Everything that measures in this cable-driven rev counter hangs on one frame; 40,000 a year. Datum: its rear face, on the drive axis; angles run anticlockwise, seen from behind.

Behind: an M12 x 1 cable nut; spigot end at 20.4 mm; 150 N sideways at 13.7. A greased 6.46 mm shaft runs through at 2,500 rpm between 8.2 mm thrust washers. Its 28 mm rotor starts 9.35 ahead.

M4 mounts: radius 19 at 44° and 136°, 16 at 260°. Bumpers: same angles, radius 34.5, 16 ahead; each has a 4 mm bore, is squeezed to 2.6 thick and is held by an M2 screw.

At radius 21.5, with M2 screws: a plate (114°, 294°, 27.1 ahead) and the dial (90°, 270°, 30.3 ahead). A sprung 2.8 mm pin sits behind the dial at 234.5°.

A 1.2 mm plate rocks on two 4 mm tongues, 11 apart, at radius 17.7, 180°, rear face 17.75 ahead. It must not touch the 32 mm disc behind it, whose front face is 16.5 ahead. At 0° it meets an M3 screw (radius 21) and a 6 mm spring (radius 29).

A lamp stands beyond radius 22 at 180°.

So many seats at different heights, all square to one bore, call for a die casting. I use zinc, which fills 2 mm walls and can carry the greased steel shaft directly.

The body is a ribbed tray, 40 mm across and 7.5 deep, on a 2 mm base. Posts stand forward with 1 degree of draft; the dial's are 5 mm at the tip and 6.1 at the root. Three ribs, 2.6 thick, reach out to the bumper posts. The base is cut flat at 21.5 mm for the lamp.

The bearing is reamed to 6.5 and is 20.9 mm long. Behind it, an 8.5 mm counterbore takes the rear thrust washer. At the spigot's root the side pull gives 150 x 13.7 / 155 mm³ = 13 MPa.

The tongues' slots are 4.4 x 1.6, widening outward by 9 degrees so the plate can rock; a slide forms them. The adjuster's boss also stops the plate at the end of its travel. Spigot, threads and small holes are machined after casting.

CAD program (build123d, mm):

```python
"""Frame."""

from math import asin, cos, degrees, radians, sin, tan
from build123d import *

BACK_Z = 47
CASE_T = 0.8
MOUNTS = (19, 44), (19, 136), (16, 260)  # radius and angle; uneven, so the movement fits one way only
MOUNT_THREAD = 4
MOUNT_GAP = 2.6
BUMPER_AT = 34.5
SPIGOT_D = 12
SPIGOT_PITCH = 1
SPIGOT_H, NOSE_D, NOSE_H, COUNTERBORE_D, COUNTERBORE_H = 20.4, 10.4, 4, 8.5, 7
NOSE_RINGS, RING_DEPTH = 3, 0.15
BASE_D, LAMP_FLAT, GATE_FLAT, TRAY_D, TRAY_H = 56, 21.5, 27, 40, 7.5
WALL, RIB_T, ROOT_R, DRAFT, CORE_DRAFT = 2, 2.6, 0.5, 1, 3
BEARING_D, BEARING_BOSS_D, MOUNT_BOSS_D = 6.5, 10.5, 8
POST_D, POST_AT, BUMPER_POST_H, BUMPER_PEG_D = 5, 21.5, 16, 4
SCREW_D = 2
TAP_DEPTH = 5.5
PITCHES = {2: 0.4, 3: 0.5, 4: 0.7}  # metric coarse
EDGE = 0.15
SHAFT_FLOAT = 0.05
COLLAR_H = 1.5
MAGNET_T = 4
ROTOR_PLATE_T = 1.5
SHUNT_T = 0.5  # a thin ring on the rotor's front
THRUST_T = 0.3
SWEEP, ZERO_ANGLE, FIRST_TICK = 270, 225, 2
DISC_T = 0.5
DISC_GAP = 0.65
PLATE_Z = 15.5
PLATE_T = 1
PLATE_ANGLE = 24
DIAL_Z = 12.5
DIAL_T = 0.8
THOUSANDS = 10
TICK_LENGTHS = (5, 1.5, 3, 1.5)
POINTER_L = 30
ROOT_W = 2.5
TIP_W = 1
FIELD_T = 1.2
FIELD_GAP = 1.25
FIELD_SLOT_W = 7
HINGE_AT = 17.7
HINGE_WALL_W = 20
HINGE_FLARE = 9
HINGE_PLAY = 0.4
TONGUE_W = 4
ADJUSTER_AT = 21
ADJUSTER_D = 3
ADJUSTER_L = 8
TURNS_IN = 2
ADJUSTER_BOSS_D = 6.5
SPAN_SPRING_AT = 29
SPRING_PEG_D = 3
PEG_PROUD = 2
SPRING_SEAT_D = 9
PIN_D = 1.6
PIN_COLLAR_H = 2.5
PIN_TAIL_L = 3.5
PIN_TRAVEL = 2.5
PIN_BORE = 3
FRAME_Z = BACK_Z - CASE_T - MOUNT_GAP
BUMPER_Z = FRAME_Z - BUMPER_POST_H - MOUNT_GAP
COLLAR_Z = FRAME_Z - TRAY_H - SHAFT_FLOAT - THRUST_T
ROTOR_Z = COLLAR_Z - COLLAR_H - ROTOR_PLATE_T - MAGNET_T - SHUNT_T
DISC_Z = ROTOR_Z - DISC_GAP - DISC_T
HINGE_Z = DISC_Z - FIELD_GAP
FIELD_Z = HINGE_Z - FIELD_T
SLOPE_IN = TURNS_IN * PITCHES[ADJUSTER_D] / (HINGE_AT + ADJUSTER_AT)
ADJUSTER_BOSS_Z = HINGE_Z + SLOPE_IN * (HINGE_AT + ADJUSTER_AT + ADJUSTER_BOSS_D / 2)  # stops the plate short of the disc
PIN_Z = DIAL_Z + DIAL_T
THREAD_START = NOSE_H + (SPIGOT_D - NOSE_D) / 2
LAST_TICK = THOUSANDS * len(TICK_LENGTHS)
PRELOAD = SWEEP * FIRST_TICK / LAST_TICK  # angle from the dial's zero to the pointer on its stop
PIN_ANGLE = degrees(asin((PIN_D + ROOT_W - (ROOT_W - TIP_W) * POST_AT / POINTER_L) / 2 / POST_AT))  # from pointer to pin
STOP_ANGLE = ZERO_ANGLE + PRELOAD - PIN_ANGLE
STOP_SPRING_L = PIN_TAIL_L + PIN_TRAVEL
TONGUE_PITCH = FIELD_SLOT_W + TONGUE_W
DOWN = (Align.CENTER, Align.CENTER, Align.MAX)
RIGHT, LEFT = (Align.MIN, Align.CENTER), (Align.MAX, Align.CENTER)


def polar(radius, angle):
    return radius * cos(radians(angle)), radius * sin(radians(angle))


MOUNT_PLACES = [polar(*mount) for mount in MOUNTS]
BUMPER_PLACES = [polar(BUMPER_AT, angle) for _, angle in MOUNTS]
DIAL_PLACES = [(0, POST_AT), (0, -POST_AT)]
PLATE_PLACES = [polar(POST_AT, PLATE_ANGLE + side) for side in (90, -90)]
STOP_PLACE, ADJUSTER_PLACE, SPRING_PLACE = polar(POST_AT, STOP_ANGLE), (ADJUSTER_AT, 0), (SPAN_SPRING_AT, 0)
SCREW_SEATS = (DIAL_PLACES, PIN_Z), (PLATE_PLACES, PLATE_Z + PLATE_T), (BUMPER_PLACES, BUMPER_Z)


def hinge_slots(length):
    """The two slots in which the field plate's tongues rock; they widen outward."""
    inside = Plane((-HINGE_AT, 0, HINGE_Z - (FIELD_T + HINGE_PLAY) / 2 - FRAME_Z), x_dir=(0, 1, 0), z_dir=(-1, 0, 0))
    with BuildPart() as slots:
        with BuildSketch(inside):
            with GridLocations(TONGUE_PITCH, 0, 2, 1):
                Rectangle(TONGUE_W + HINGE_PLAY, FIELD_T + HINGE_PLAY)
        extrude(amount=length, taper=-HINGE_FLARE)
    return slots.part


def frame_body():
    """The frame without its spigot, as cast: a ribbed tray with bosses, posts and the field plate's hinge wall."""
    posts = (([(0, 0)], BEARING_BOSS_D, TRAY_H),
             (MOUNT_PLACES, MOUNT_BOSS_D, TRAY_H),
             ([ADJUSTER_PLACE], ADJUSTER_BOSS_D, FRAME_Z - ADJUSTER_BOSS_Z),
             ([SPRING_PLACE], SPRING_SEAT_D, WALL),
             ([SPRING_PLACE], SPRING_PEG_D, FRAME_Z - FIELD_Z + PEG_PROUD),
             (BUMPER_PLACES, POST_D, BUMPER_POST_H),
             (PLATE_PLACES, POST_D, FRAME_Z - PLATE_Z - PLATE_T),
             ([*DIAL_PLACES, STOP_PLACE], POST_D, FRAME_Z - PIN_Z))
    with BuildPart() as body:
        with BuildSketch():
            Circle(BASE_D / 2)
            split(bisect_by=Plane.YZ.offset(-LAMP_FLAT))
            split(bisect_by=Plane.XZ.offset(-GATE_FLAT))
        extrude(amount=-WALL, taper=CORE_DRAFT)
        with BuildSketch():
            Circle(TRAY_D / 2)
        extrude(amount=-TRAY_H, taper=DRAFT)
        for _, angle in MOUNTS:
            with BuildSketch():
                Rectangle(BUMPER_AT, RIB_T, angle, align=RIGHT)
            extrude(amount=-TRAY_H, taper=DRAFT)
        with BuildSketch(Plane.XY.offset(-TRAY_H)):
            Circle(TRAY_D / 2 - WALL)
        extrude(amount=TRAY_H - WALL, taper=CORE_DRAFT, mode=Mode.SUBTRACT)
        for places, tip, height in posts:
            with Locations(places):
                Cone(tip / 2, tip / 2 + height * tan(radians(DRAFT)), height, rotation=(0, 0, -90), align=DOWN)
        with BuildSketch():
            with Locations((-HINGE_AT, 0)):
                RectangleRounded(RIB_T, HINGE_WALL_W, WALL / 2, align=LEFT)
        extrude(amount=FIELD_Z - WALL - FRAME_Z, taper=DRAFT)
        roots = body.edges().filter_by(Plane.XY).filter_by_position(Axis.Z, -WALL - EDGE, -WALL + EDGE)
        fillet(roots.filter_by(lambda edge: edge.is_interior), ROOT_R)
        add(hinge_slots(RIB_T), mode=Mode.SUBTRACT)
        with BuildSketch(Plane.XY.offset(-BUMPER_POST_H)):
            with Locations(BUMPER_PLACES):
                Circle(BUMPER_PEG_D / 2)
        extrude(amount=-MOUNT_GAP, taper=DRAFT)
    return body.part


with BuildPart() as frame:
    add(frame_body())
    with BuildSketch(Plane.XZ):
        Polygon((0, 0), (SPIGOT_D / 2, 0), (SPIGOT_D / 2, SPIGOT_H - THREAD_START), (NOSE_D / 2, SPIGOT_H - NOSE_H),
                (NOSE_D / 2, SPIGOT_H), (0, SPIGOT_H), align=None)
        with Locations((NOSE_D / 2, SPIGOT_H - NOSE_H / 2)), GridLocations(0, SPIGOT_PITCH, 1, NOSE_RINGS):
            RegularPolygon(RING_DEPTH, 3, rotation=180, mode=Mode.SUBTRACT)
    revolve(axis=Axis.Z)
    chamfer(frame.edges().sort_by(Axis.Z)[-1], EDGE)
    with Locations((0, 0, SPIGOT_H)):
        CounterBoreHole(BEARING_D / 2, COUNTERBORE_D / 2, COUNTERBORE_H)
    with Locations(MOUNT_PLACES):
        Hole(MOUNT_THREAD / 2)
    with Locations((*ADJUSTER_PLACE, ADJUSTER_BOSS_Z - FRAME_Z)):
        Hole(ADJUSTER_D / 2, ADJUSTER_L)
    with Locations([(x, y, z - FRAME_Z) for places, z in SCREW_SEATS for x, y in places]):
        Hole(SCREW_D / 2, TAP_DEPTH)
    with Locations((*STOP_PLACE, PIN_Z - FRAME_Z)):
        Hole(PIN_BORE / 2, PIN_COLLAR_H + STOP_SPRING_L)

result = frame.part
```
